- Carries one folding arm of a spraying drone from its hub, and leads the motor's cables inside.
- Datum: hub axis, with radius r along the arm; y across; z from the arm's axis.
- Hub: two plates 56 mm apart, centred on the axis, with M4 screws at r = 105 and 150, y = ±32.
- Fold: a clamped socket of 40.1 mm bore from r = 321 to 361, with M3 cross screws along y at r = 350.
- One root in six also carries a 10 mm wide mast clamp on 40 mm diameter at r = 306. Two carry an aerial bracket, with M3 screws at r = 182, y = ±10, on a face at z = 24.
- The cover's opening at r = 170 is 59 mm wide and reaches z = 25.5.
- Load: 130 N upward at r = 850.
- Rain and wash water must drain out.
- 1,200 a year.

The root must change from a wide, bolted foot to a round end and stay hollow. At 1,200 a year that suits a gravity die casting in A356 with a sand core. The die parts at half height, and the sides lean 2 degrees from there.

At the hub the body is a 56 x 48 mm box with walls of about 3 mm. It tapers to a 40 mm spigot. At r = 294, where the spigot begins, the load makes 130 N x 0.556 m = 72 N·m. With a bore of about 34 mm that is some 23 MPa, low for this alloy.

Four posts beside the box stand the full 56 mm and are tapped M4 at both ends, so both plates hold the root. Their faces and the spigot are machined, because the casting alone wouldn't hold those fits.

The two M3 aerial holes go through one wall only. A root without an aerial is fitted upside down and drains through them. In the two with an aerial the holes are on top and hold screws, so water runs back out of the open end at r = 98, onto the hub's lower plate and off its rim. In all six the thicker wall at the holes keeps back a puddle up to 0.6 mm deep near r = 203, some 0.2 ml. That is a small miss, and the sand core must change: 39 mm high at r = 203 instead of 40.2 mm, so that the floor outward of the holes nowhere lies below them. The wall there grows from 3.15 to 3.75 mm.

CAD program (build123d, mm):

```python
"""Arm root. x runs outward from its inner end, at r = 98 from the hub axis; y and z are as in the brief."""

from functools import cache
from math import radians, tan
from build123d import *

FOLD_R = 373
PITCH = {3: 0.5, 4: 0.7, 5: 0.8}
HUB_GAP = 56
POST_R, POST_Y, ROOT_POST_D, POST_WEB, POST_TAP = (105, 150), 32, 10, 6, 10  # four posts on each root, screwed to both plates
ROOT_ROWS = ((98, 56, 48, 5), (183, 56, 48, 5), (190, 54, 47.5, 13), (204, 50.5, 46.5, 20), (228, 46, 44.5, 21.5), (260, 42.5, 42, 20.5), (294, 41, 41, 20.2))
ROOT_BORE = ((98, 49.4, 41.8, 3.5), (168, 48.9, 41.8, 3.5), (178, 48.8, 39, 3.5), (185, 48.2, 39, 6), (203, 44.2, 40.2, 16.8), (228, 39.6, 38.2, 18.4), (260, 36, 35.6, 17.4), (294, 33.8, 33.8, 16.6), (361, 33.4, 33.4, 16.4))
ROOT_R = 98
ROOT_END = 361
SPIGOT_D = 40
DIE_DRAFT = 2
TUBE_D = 40
INNER_CROSS = -23
PEG_HOLE = 3.2
AERIAL_R = 182
AERIAL_SCREWS = (-10, 10)
UP = (Align.CENTER, Align.CENTER, Align.MIN)


def facing(origin, way, x_dir=None):
    """A place at origin whose z points that way."""
    return Location(Plane(origin=origin, z_dir=way, x_dir=x_dir))


ROOT_POSTS = [(r - ROOT_R, s * POST_Y) for r in POST_R for s in (-1, 1)]


def turned(profile, axis=Axis.Z):
    """A solid of revolution from (radius, height) corners."""
    with BuildPart() as body:
        with BuildSketch(Plane.XZ):
            Polygon(*(profile if axis == Axis.Z else [(h, r) for r, h in profile]), align=None)
        revolve(axis=axis)
    return body.part


def drilled(d, depth):
    """A blind hole down from z = 0, with the drill's point."""
    return turned([(0, 0), (d / 2, 0), (d / 2, -depth), (0, -depth - d / 2 * tan(radians(20)))])


def tapped(d, depth):
    """A blind thread down from z = 0, drilled three pitches deeper."""
    return drilled(d - PITCH[d], depth + 3 * PITCH[d]) + Solid.make_cylinder(d / 2, depth, Plane.XY.offset(-depth))


def rod(d, a, b):
    return Solid.make_cylinder(d / 2, (Vector(b) - Vector(a)).length, Plane(origin=a, z_dir=Vector(b) - Vector(a)))


def root_section(width, height, corner, draft=DIE_DRAFT):
    """A rounded box section whose sides lean in from the parting at half height."""
    lean = height / 2 * tan(radians(draft))
    with BuildSketch() as section:
        half = [(width / 2 - lean, -height / 2), *([(width / 2, 0)] if draft else []), (width / 2 - lean, height / 2)]
        Polygon(*half, *[(-y, -z) for y, z in half], align=None)
        fillet([v for v in section.vertices() if abs(v.Y) > 1], corner)
    return section.sketch


def root_loft(rows, draft):
    with BuildPart() as body:
        for r, *sizes in rows:
            with BuildSketch(Plane.YZ.offset(r - ROOT_R)):
                add(root_section(*sizes, draft))
        loft(ruled=True)
    return body.part


@cache
def arm_root_body(stock=0):
    """The root's outside, with this much to machine off its spigot and its posts."""
    with BuildPart() as root:
        add(root_loft(ROOT_ROWS, DIE_DRAFT))
        add(rod(SPIGOT_D + 2 * stock, (ROOT_ROWS[-1][0] - ROOT_R, 0, 0), (ROOT_END - ROOT_R + stock, 0, 0)))
        with BuildSketch(), Locations(*[(x, y * (1 - POST_WEB / 2 / POST_Y)) for x, y in ROOT_POSTS]):
            SlotCenterToCenter(POST_WEB, ROOT_POST_D + HUB_GAP * tan(radians(DIE_DRAFT)), rotation=90)
        extrude(amount=HUB_GAP / 2 + stock, both=True, taper=DIE_DRAFT)
    return root.part


@cache
def make_arm_root():
    x = FOLD_R + INNER_CROSS - ROOT_R
    with BuildPart() as root:
        add(arm_root_body())
        add(root_loft(ROOT_BORE, 0), mode=Mode.SUBTRACT)
        add(rod(PEG_HOLE, (x, -TUBE_D, 0), (x, TUBE_D, 0)), mode=Mode.SUBTRACT)
        with Locations(*[facing((*p, s * HUB_GAP / 2), (0, 0, s)) for p in ROOT_POSTS for s in (-1, 1)]):
            add(tapped(4, POST_TAP), mode=Mode.SUBTRACT)
        with Locations(*[(AERIAL_R - ROOT_R, y, 0) for y in AERIAL_SCREWS]):  # M3 for an aerial's bracket; a root without one lies turned over, and drains through them
            Cylinder(3 / 2, HUB_GAP, align=UP, mode=Mode.SUBTRACT)
    return root.part


result = make_arm_root()
```
